- Closes the mouth of a table teapot, keeps heat in and checks splashes. It needn't be watertight.
- Datum: the middle of the pot's rim.
- Neck: 74 mm outside diameter, straight for 1.5 mm below the rim.
- Hinge: the pin's axis is 43 mm from the middle and 1 mm above the rim. The lid swings 115 degrees and must not strike the neck.
- Hinge leaf: a flat plate 18 mm wide and 7 mm long, sloping 13 degrees down toward the pin. The plane of its underside passes 2.4 mm above the rim at 30.3 mm from the middle.
- Knob: stands in the middle on a flat base 11 mm across.
- Air must enter while tea is poured away from the hinge.
- It is held shut by weight alone. Steam, boiling water, hot washing. 100,000 a year.

With no latch, the lid must stay seated by its weight. It is one pressing of 0.7 mm stainless 304 whose crown rests on the neck's edge, while a turned-down rim keeps splashes in.

That rim is 75.6 mm inside, 0.8 mm clear of the neck all round, and laps it by only 1.2 mm. Near the hinge it swings inward as it rises, and still clears by about 0.4 mm. With a 3 mm lap it would hit the neck.

The top is flat for 41 mm across, so the knob's base sits fully on it. Outside that the crown falls away on a 44 mm radius, which stiffens the sheet. A second flat, sunk 0.4 mm into the crown at 13 degrees, takes the hinge leaf.

A 2 mm vent lies 19.5 mm from the middle on the hinge side, the high side while pouring. The lid is drawn and restruck, then trimmed, and the vent is pierced last so that forming can't distort it.

The model, in CadQuery:

```python
"""Lid."""

from math import asin, cos, degrees, radians, sin, sqrt
import cadquery as cq

NECK_R = 37
LID_T = 0.7
LID_R, LID_EDGE_R, LID_FLAT_R, CROWN_R = 38.5, 1.5, 20.5, 44
LID_LAP = 1.2  # of the edge over the neck
VENT_X, VENT_D = 19.5, 2
LAND_SLOPE, LAND_DEPTH = 13, 0.4  # a flat in the crown for the hinge leaf
LID_H = CROWN_R - sqrt((CROWN_R - LID_T) ** 2 - (NECK_R - LID_FLAT_R) ** 2)


def polar(length, angle):
    return cq.Vector(length * cos(radians(angle)), length * sin(radians(angle)))


def at_y(point, y):
    return cq.Vector(point.x, y, point.y)


def land():
    """A point (x, z) of the lid's flat, from the middle of the rim, and its normal."""
    normal = polar(1, 90 - LAND_SLOPE)
    return cq.Vector(LID_FLAT_R, LID_H - CROWN_R) + normal * (CROWN_R - LAND_DEPTH), normal


def lid_form(inset, depth):
    """All that lies under the lid's outside (inset 0) or inside (LID_T). Origin: the middle of the pot's rim."""
    crown_angle = degrees(asin((LID_R - LID_EDGE_R - LID_FLAT_R) / (CROWN_R - LID_EDGE_R)))
    crown_centre = cq.Vector(LID_FLAT_R, LID_H - CROWN_R)
    edge_centre = crown_centre + polar(CROWN_R - LID_EDGE_R, 90 - crown_angle)
    crown_r, edge_r = CROWN_R - inset, LID_EDGE_R - inset
    point, normal = land()
    form = (
        cq.Workplane("YZ")
        .moveTo(0, LID_H - inset)
        .lineTo(LID_FLAT_R, LID_H - inset)
        .threePointArc(
            crown_centre + polar(crown_r, 90 - crown_angle / 2),
            crown_centre + polar(crown_r, 90 - crown_angle),
        )
        .threePointArc(
            edge_centre + polar(edge_r, (90 - crown_angle) / 2),
            edge_centre + polar(edge_r, 0),
        )
        .lineTo(LID_R - inset, -depth)
        .lineTo(0, -depth)
        .close()
        .revolve(360, (0, 0, 0), (0, 1, 0))
    )
    above_land = (
        cq.Workplane(cq.Plane(at_y(point, 0), xDir=(0, 1, 0), normal=at_y(normal, 0)))
        .workplane(offset=-inset)
        .rect(2 * LID_R, 2 * LID_R)
        .extrude(LID_R)
    )
    return form.cut(above_land)


vent = cq.Workplane("XY").center(VENT_X, 0).circle(VENT_D / 2).extrude(2 * LID_H)
lid = lid_form(0, LID_LAP).cut(lid_form(LID_T, LID_LAP)).cut(vent)

result = lid
```
